A monitor arm turns on top of a fixed stub, and this is its axle. A hand knob above sets the friction.

From the stub's underside upward, the stack is:
- the stub, a tube 25.4 mm high with 17 mm holes through both walls, to which the axle is fixed for good;
- a friction washer, 17 mm bore, 2 mm thick;
- the arm's bush, 17 mm bore, 25.4 mm long;
- a second washer of the same kind;
- a clamp plate 4.76 mm thick, and a knob with an M8 stud 20 mm long.

The knob must press on the washers, even when they are worn. The arm carries 195 N at 246 mm from the axis. It is swung by hand a few times a day. Yearly need: 150.

The knob can only squeeze the washers if the axle stays below the clamp plate. The stack under that plate is 54.8 mm high, so I make the pin 53.8 mm long. It ends halfway up the upper washer and leaves 1 mm for wear.

At 16.7 mm in diameter it has 0.3 mm of play in the 17 mm bores. Bending is greatest between stub and arm, at the lower washer: 195 x 246 = 48 N m over a section modulus of 457 mm³ gives 105 MPa. S355 leaves more than a threefold margin and still welds well to the stub.

The top has an M8 thread, 18 mm deep. The knob's stud reaches 14.2 mm into it, so it doesn't bottom before it clamps. The thread's drilling ends above the most loaded section, which stays solid.

The pin is turned from bar with 0.3 mm chamfers. Its journal is masked when the bracket is painted.

The part in build123d (millimetres):

```python
"""Pivot pin. Ends halfway up the upper friction washer, so that the knob squeezes the washers and not the pin."""

from build123d import *

PITCH = {3: 0.5, 4: 0.7, 5: 0.8, 6: 1, 8: 1.25, 10: 1.5, 16: 2}
TAP_DRILL = {3: 2.5, 4: 3.3, 5: 4.2, 6: 5, 8: 6.8, 10: 8.5, 16: 14}
ARM = 25.4
FRICTION_T = 2
PIN_D = 16.7
PIN_THREAD_L = 18
STAR_KNOB_THREAD = 8  # thread diameter
UP = (0, 0, 1)
RIGHT = (1, 0, 0)
BACK = (0, 1, 0)
CUT = Mode.SUBTRACT
RISING, SINKING = (Align.CENTER, Align.CENTER, Align.MIN), (Align.CENTER, Align.CENTER, Align.MAX)


def facing(points, out, x_dir=None):
    """Places whose z points out of a face."""
    return [Location(Plane(origin=p, x_dir=x_dir or (BACK if out[0] else RIGHT), z_dir=out)) for p in points]


def holes(points, out, diameter, depth):
    with Locations(*facing(points, out)):
        Cylinder(diameter / 2, depth, align=SINKING, mode=CUT)


def blind_threads(points, out, size, depth):
    holes(points, out, size, depth)
    holes(points, out, TAP_DRILL[size], depth + 3 * PITCH[size])


length = 2 * ARM + 1.5 * FRICTION_T
with BuildPart() as pin:
    Cylinder(PIN_D / 2, length, align=RISING)
    chamfer(pin.edges().filter_by(GeomType.CIRCLE), 0.3)
    blind_threads([(0, 0, length)], UP, STAR_KNOB_THREAD, PIN_THREAD_L)

result = pin.part
```
